Needed: the rotating top of an outrunner motor, which joins its magnet ring to its shaft. Heights are from the motor's mounting face.

- Shaft: 7 mm seat from 31 to 39.5 mm, with a knurl of 7.08 mm at 33 to 37 mm. An 8.6 mm collar below 31 mm stops the bell.
- Steel ring: 56 mm outside, 51.7 mm bore, upper end at 28.5 mm.
- Fourteen magnets inside the ring, each 7.9 mm wide and 1.4 mm thick. Their upper ends belong at 26 mm, evenly spaced.
- Fixed stator: 48 mm across up to 26 mm, with coils up to 29 mm.

It transmits 2 N m at up to 8,400 rpm, outdoors. The coils' warm air has to get out. The propeller begins at 66 mm. Four per aircraft, 4,000 a year. Run-out matters most.

Run-out decides the process: bore and spigot are turned in one chucking from 6061-T6 bar, so the ring runs true to the shaft. The top is turned in a second, and milling does the rest.

The spigot is 51.65 mm across, which leaves a thin glue film in the ring, and 4 mm long. Fourteen pockets, 8.2 mm wide, are milled 1.5 mm into its lower end. They space the magnets and stop them at 26 mm, so no assembly jig has to do it.

Inside, the 49.4 mm bore clears the stator by 0.7 mm, and the ceiling at 32.5 mm clears the coils by 3.5 mm. The top is 2 mm thick, with a 24 mm boss and a cone that give the shaft about 8 mm of bore to grip. Air leaves through six slots, 2.5 mm high, just above the ring and under the rounded shoulder.

The model, in build123d:

```python
"""Rotor bell."""

from build123d import *

BELL_D, BELL_TOP, BOSS_D, BOSS_TOP = 56, 34.5, 24, 37
CONE_D, CONE_TIP_D, CONE_TOP = 15, 9, 40
BEARING_W = 5
BEARING_Z = (2, 23)
TUBE_TOP = BEARING_Z[1] + BEARING_W
STATOR_D = 48
STATOR_Z = 10
STATOR_H = 16
POLES = 14
AIR_GAP = 0.4
MAGNET_T = 1.4
BOND = 0.05
RING_BORE = STATOR_D + 2 * (AIR_GAP + MAGNET_T + BOND)  # leaves 2.15 of steel behind the magnets, at 1.65 T
RING_TOP = 28.5
SPIGOT_L = 4
MAGNET_TOP, POCKET_W = STATOR_Z + STATOR_H, 8.2  # pockets in the spigot space the magnets and stop them
BELL_BORE, BELL_CEILING, BELL_HUB_D = 49.4, 32.5, 12
VENTS, VENT_R, VENT_D, VENT_ARC, VENT_TOP = 6, 31.5, 16, 10, 31
SPRING_H = 2
SHAFT_COLLAR_T = 1
BELL_SEAT_D = 7
BELL_HUB_Z = TUBE_TOP + SPRING_H + SHAFT_COLLAR_T


def rounded(corners):
    """A polygon through (x, y, corner radius)."""
    with BuildSketch() as sketch:
        turn = sum(a[0] * b[1] - a[1] * b[0] for a, b in zip(corners, corners[1:] + corners[:1]))
        Polygon(*[c[:2] for c in (corners if turn > 0 else corners[::-1])], align=None)
        for x, y, radius in corners:
            if radius:
                fillet(sketch.vertices().sort_by_distance((x, y, 0))[0], radius)
    return sketch.sketch


def turned(points):
    """The half section of a round piece from (radius, z) or (radius, z, corner radius)."""
    return Plane.XZ * rounded([(*p, 0)[:3] for p in points])


bore, spigot, foot = BELL_SEAT_D / 2, (RING_BORE - BOND) / 2, RING_TOP - SPIGOT_L
with BuildPart() as bell:
    revolve(turned([(bore, BELL_HUB_Z + 0.4), (bore + 0.4, BELL_HUB_Z), (BELL_HUB_D / 2, BELL_HUB_Z), (BELL_HUB_D / 2, BELL_CEILING),
                    (BELL_BORE / 2, BELL_CEILING), (BELL_BORE / 2, foot), (spigot, foot), (spigot, RING_TOP),
                    (BELL_D / 2, RING_TOP), (BELL_D / 2, BELL_TOP, 3), (BOSS_D / 2, BELL_TOP), (BOSS_D / 2, BOSS_TOP - 1.5), (BOSS_D / 2 - 1.5, BOSS_TOP),
                    (CONE_D / 2, BOSS_TOP), (CONE_TIP_D / 2, CONE_TOP), (bore, CONE_TOP)]), Axis.Z)
    with BuildSketch(Plane.XY.offset(foot)):  # magnet pockets
        with PolarLocations(spigot, POLES):
            Rectangle(5, POCKET_W)
    extrude(amount=MAGNET_TOP - foot, mode=Mode.SUBTRACT)
    with BuildSketch(Plane.XY.offset(RING_TOP)):  # air slots under the shoulder
        for k in range(VENTS):
            with BuildLine(mode=Mode.PRIVATE):
                arc = CenterArc((0, 0), VENT_R, 360 * k / VENTS - VENT_ARC / 2, VENT_ARC)
            SlotArc(arc, VENT_D)
    extrude(amount=VENT_TOP - RING_TOP, mode=Mode.SUBTRACT)

result = bell.part
```
